The elbow of a picking robot turns on one pin, which also has to clamp everything on it into a solid stack. From the outer end inwards, the stack is:

- steel boss of the upper arm, 72 mm, bore 15 mm;
- spacer, 4 mm;
- forearm hinge: a 7 mm bearing ring, a 54 mm spacer and another 7 mm ring;
- spacer, 8 mm, then a 2.5 mm washer.

The rings have 15 mm bores and the spacers 15.08 mm; all must slide on by hand. The forearm pushes and pulls with 500 N at the middle of its hinge. A hand on the gripper can add 150 N parallel to the pin, 660 mm away from it. An air hose passes 18 mm outside the boss. The joint must not shake loose, and must come apart for new bearings. Sixty a year.

The sideways push sets the material: 150 N at 660 mm is 99 N m. The forearm's 500 N, 38 mm from the boss, adds 19 N m in the same plane, and the two bend a 15 mm pin to about 356 MPa. The nut's pull, worked out below, adds 71 MPa. That makes 427 MPa, past the yield of plain structural steel, so I take 42CrMo4, quenched and tempered, which yields at about 750 MPa in this size.

The pin is turned on a centre and its shank ground to 14.99 mm, to slide through the rings. A 3 mm taper leads it into each one. The stack is 152 mm; the full shank stops short of its end, so that the nut tightens on the stack and not on a shoulder.

An M12 lock nut at 30 N m pulls about 12.5 kN. The 9.4 mm relief groove before the thread carries that at 180 MPa. The head is 24 mm across with two flats 19 mm apart for a spanner, and stands 7 mm high, well inside the hose's 18 mm.

CAD program (OpenSCAD, mm):

```openscad
// Far elbow pin.

$fn = 96;

LANE = 76; // the links swing in two lanes, this far apart
LEAD_IN = 0.5;
PIN_D = 15;
SPACER_D = 19;
PIN_SHANK = PIN_D - 0.01; // g6, so that it slides through the stack
PIN_HEAD_D = 24;
PIN_HEAD_L = 7;
PIN_LAND = 1;
PIN_FLATS = 19;
PIN_SHORT = 1;
PIN_THREAD = 12;
PIN_END = 20;
RELIEF_D = 9.4;
RELIEF_L = 3;
CENTRE_D = 5;
PIN_TAPER = 3; // leads the shank into rings and spacers
FAR_STACK = 2 * LANE;

THREAD_CHAMFER = 1.2;

module pin(stack) {
    shank = PIN_SHORT - stack;
    tip = -stack - PIN_END;

    difference() {
        rotate_extrude()
            polygon([
                // centre hole
                [0, tip + CENTRE_D / 2 / tan(30)],
                [CENTRE_D / 2, tip],
                // thread
                [PIN_THREAD / 2 - THREAD_CHAMFER, tip],
                [PIN_THREAD / 2, tip + THREAD_CHAMFER],
                [PIN_THREAD / 2, shank - RELIEF_L],
                // relief
                [RELIEF_D / 2, shank - RELIEF_L],
                [RELIEF_D / 2, shank],
                // shank
                [PIN_THREAD / 2, shank],
                [PIN_SHANK / 2, shank + PIN_TAPER],
                [PIN_SHANK / 2, 0],
                // bears on the end of the upper arm's boss
                [SPACER_D / 2, 0],
                [SPACER_D / 2, PIN_LAND],
                // head
                [PIN_HEAD_D / 2, PIN_LAND],
                [PIN_HEAD_D / 2, PIN_HEAD_L - LEAD_IN],
                [PIN_HEAD_D / 2 - LEAD_IN, PIN_HEAD_L],
                [0, PIN_HEAD_L]
            ]);

        // spanner flats
        for (s = [-1, 1])
            translate([0, s * (PIN_FLATS + PIN_HEAD_D) / 2, 2 * PIN_LAND + PIN_HEAD_L / 2])
                cube([PIN_HEAD_D, PIN_HEAD_D, PIN_HEAD_L], center = true);
    }
}

pin(FAR_STACK);
```
